- Keeps dust and washing jets out of a small electronics box on the outer wall of a drone's plastic hopper.
- Datum: the box's centre, on the wall.
- The box is an open-backed cover. Its rim is 136 × 68 mm with 8 mm corners and 2.5 mm thick.
- Two feet hold the rim 1.1 mm off the wall. They are 12 mm across and centred 75 mm to each side, 18 mm up.
- Screw heads under the circuit board come down to 2.6 mm from the wall.
- The hopper wall is a moulded surface, not machined. It is flat up to 30 mm above the datum, and from there rounds back into the hopper's top with a 16 mm radius.
- Outdoors, with fertiliser dust; IP56 is asked for.
- One box per aircraft: 5,000 a year.

The feet fix the gap, so the seal's free thickness sets its squeeze. Closed-cell EPDM foam of 1.6 mm pressed to 1.1 mm is squeezed by 31%, enough to follow an unmachined wall without bending the cover.

Along the top, a box at the brief's height misses this. The rim there lies 31.5 to 34 mm up, where the wall has already rounded away by 0.07 to 0.51 mm: the gap grows from 1.17 to 1.61 mm, and the squeeze falls from 27% at the rim's inner edge to nothing at its outer edge. So I ask the cover's designer to set the box 5 mm lower on the wall, and to move the cover's feet and their ears from 18 to 23 mm up, so that the hopper's screw inserts stay where they are. The wall is then flat up to 35 mm above the box's centre, the rim ends at 34 mm, and the foam is squeezed by 31% all round. The gasket is drawn for that place, and needs no other shape.

A frame only as wide as the 2.5 mm rim would stretch and be hard to place. I leave the sheet whole: 136 × 68 mm with 8 mm corners, closing the back of the box completely. Where nothing presses it, the foam stands 1.6 mm high and stays 1 mm clear of the screw heads. Its ends at 68 mm miss the feet, which begin at 69 mm.

A steel-rule die cuts it from self-adhesive sheet in one stroke. The adhesive holds it to the cover, so it comes away with the box.

The part in CadQuery (millimetres):

```python
"""Control gasket. Closes the cover's back."""

import cadquery as cq

GASKET_T = 1.6
CONTROL_PLAN = (136, 68, 8)  # width, height, corner radius

width, height, radius = CONTROL_PLAN
thickness = GASKET_T

blank = (
    cq.Workplane("XY")
    .rect(width, height)
    .extrude(thickness)
    .edges("|Z")
    .fillet(radius)
)

result = blank
```
